A test drone stands on a landing frame joined to its belly by struts; design the front one, 40 a year. It rises at 53 degrees from the floor. Measured along its axis from the floor, the landing frame's socket runs from the floor, where it is open, to 35 mm, with the strut's lower end at 10 mm, and the belly's runs from 122 to 148 mm. Both are 8.4 mm square, with epoxy between their faces and the strut's, and a 2 mm pin crosses the lower socket at 22 mm. Size it for 63 N upward at the foot, twice the loaded craft's weight. A radio aerial is tied against the strut, so it must not screen it.

The aerial rules out metal and carbon, so I use phenolic laminate tube, which is also cheap and only needs sawing.

The tube is 8 mm square, which leaves 0.2 mm of epoxy on each face in the sockets. It is 138 mm long and sits 25 mm deep in the frame's socket and 26 mm in the belly's, down to that one's end.

The wall is 1.5 mm, giving a section modulus of (8⁴ - 5⁴)/(6 x 8) = 72 mm³. The strut bends most at the belly socket's mouth, 122 mm from the floor. With the foot taken as free, the stress there is 63 x cos 53° x 122/72 = 64 MPa, against about 100 MPa for the laminate.

A 2.1 mm hole for the pin goes through both walls, 12 mm from the lower end. It lies inside the bonded socket, where bending is small. It is the only feature to machine after sawing, and a drill jig sets its place.

CAD program (build123d, mm):

```python
"""Front strut. z runs up its axis from its lower end, which lies 10 mm along the axis from the floor."""

from build123d import *

STRUT = 8
STRUT_WALL = 1.5
STRUT_R = 0.5
STRUT_START = 10
STRUT_L = {-1: 138, 1: 161}
PIN_AT = 22
PIN_HOLE = 2.1


def strut(end):
    with BuildPart() as tube:
        with BuildSketch():
            RectangleRounded(STRUT, STRUT, STRUT_R)
            Rectangle(STRUT - 2 * STRUT_WALL, STRUT - 2 * STRUT_WALL, mode=Mode.SUBTRACT)
        extrude(amount=STRUT_L[end])
    return tube.part


with BuildPart() as tube:
    add(strut(-1))
    with Locations(Plane.YZ.shift_origin((0, 0, PIN_AT - STRUT_START))):
        Hole(PIN_HOLE / 2)

result = tube.part
```
